Half of a spring-opened hinge, carrying the outboard panel of a satellite's solar wing. Datum: the hinge axis, y, at mid-width; x points to the panel.
- The panel's edge is at x = 24.5. It is 13 mm thick, its middle 17.5 mm below the axis. Four M3 screws at x = 30.5 and 38.5, y = ±13 clamp it against a loose plate.
- The other half's cheeks, 15.5 mm in radius, fill y = 16.5 to 22 on both sides and swing 180°. Open, the halves meet on x = 0.
- A 5 mm pin turns with this part.
- A spring 21 mm long and 18.4 mm across sits between; its 20 mm leg pushes with 0.27 N m.
- A 6 mm lock pin, tapered 5° a side and 5.6 mm thick at this part's face, enters from +y, 10 mm above the axis, and goes 3.4 mm deep.
- 10 N m when locked; it slides in vacuum.
- 200 a year.

Ten newton metres on a lock 10 mm from the axis is 1 kN, so I mill the leaf from 7075. The lock's hole is straight, 5.6 mm wide, and the pin tapers, so the pin bears on the hole's mouth and not over its 3.4 mm. At 500 MPa, about where 7075 yields, 1 kN needs a band 0.36 mm deep, and at 5° the mouth gives 0.03 mm to make it. The lock holds, but its first full load leaves a dent, and 0.2° of slack until the pin slides further in. So the hole as drawn must change: reamed to the pin's 5° a side, and still 5.6 mm wide at the mouth, it bears over some 3 mm, and 1 kN on 5.3 by 3 mm is 63 MPa.

Two knuckles stand inside the other half's cheeks with 0.2 mm of play, and 21.6 mm between them leaves room for the spring. A ledge there takes its leg. The corners beyond the knuckles are cut to a radius of 18.5 mm, so that the cheeks can swing. Below, on either side of the spring's gap, a solid block ends on x = 0; the two are the stop.

A 5 mm tongue lies on the panel, with its screw heads sunk. An M3 set screw in one knuckle holds the pin. The knuckles' faces carry dry PTFE film, because grease is unwelcome beside solar cells.

The part in OpenSCAD (millimetres):

```openscad
// Moving leaf.

$fn = 96;
eps = 0.01;

M3 = 3;
M3_CLEAR = 3.4;
M3_HEAD = 6;
PANEL_T = 13;
PANEL_GAP = 49;
INSERT_ROWS = [6, 14];
LEAF_SCREW = 13;
SNUBBER_H = 11;
KNUCKLE = PANEL_T / 2 + SNUBBER_H;  // a fold's axis above or below the panels' middle
LEAF_W = 44;
LEAF_PLATE = 5;
LEAF_GRIP = 20.5;
LEAF_BACK = 16.5;
BOSS_R = 15.5;
CHEEK = 5.5;
LUG = 5.5;
LEAF_PLAY = 0.2;
PIVOT_D = 5;
LOCK_R = 10;
LOCK_HOLE = 5.6;
COIL_WIRE = 1.4;
COIL_R = 8.5;
COIL_LEG = 20;
ROUND = 2.6;

LUG_Y = LEAF_W / 2 - CHEEK - LEAF_PLAY - LUG / 2;
inner = LUG_Y - LUG / 2;
outer = LUG_Y + LUG / 2;

top = PANEL_T / 2 + LEAF_PLATE - KNUCKLE;
low = -PANEL_T / 2 - LEAF_PLATE - KNUCKLE;
edge = PANEL_GAP / 2;

// A hole down from the origin, open at both ends.
module drill(d, depth) {
    translate([0, 0, -depth - eps])
        cylinder(d = d, h = depth + 2 * eps);
}

module clear(depth, sink) {
    drill(M3_CLEAR, depth);
    translate([0, 0, -sink])
        cylinder(d = M3_HEAD, h = sink + eps);
}

module side() {
    offset(r = -ROUND) offset(delta = ROUND) {
        translate([0, low])
            square([edge + LEAF_GRIP, top - low]);
        circle(BOSS_R);
    }
}

difference() {
    rotate([90, 0, 0])
        linear_extrude(LEAF_W, center = true)
            side();

    cube([2 * LEAF_BACK, 2 * inner, 4 * KNUCKLE], center = true);

    // room for the other leaf's cheeks, above the stop faces
    for (s = [-1, 1])
        rotate([-90 * s, 0, 0])
            translate([0, 0, outer])
                cylinder(r = BOSS_R + 3, h = LEAF_W / 2 - outer + eps);

    translate([edge, -LEAF_W / 2 - eps, top - LEAF_PLATE - 2 * KNUCKLE])
        cube([2 * LEAF_GRIP, LEAF_W + 2 * eps, 2 * KNUCKLE]);

    // the spring's leg bears on this ledge
    translate([0, 0, -COIL_R - COIL_WIRE / 2])
        linear_extrude(COIL_R)
            offset(r = ROUND)
                square([2 * COIL_LEG + 6 - 2 * ROUND, 2 * inner - 2 * ROUND], center = true);

    for (row = INSERT_ROWS, s = [-1, 1])
        translate([edge + row, s * LEAF_SCREW, top])
            clear(LEAF_PLATE, sink = LEAF_PLATE - 2);

    translate([0, LEAF_W / 2, 0])
        rotate([-90, 0, 0])
            drill(PIVOT_D, LEAF_W);

    // the lock pin's hole and the hinge pin's set screw
    translate([0, outer, LOCK_R])
        rotate([-90, 0, 0])
            drill(LOCK_HOLE, LUG);
    translate([0, -LUG_Y, BOSS_R])
        drill(M3, BOSS_R);
}
```
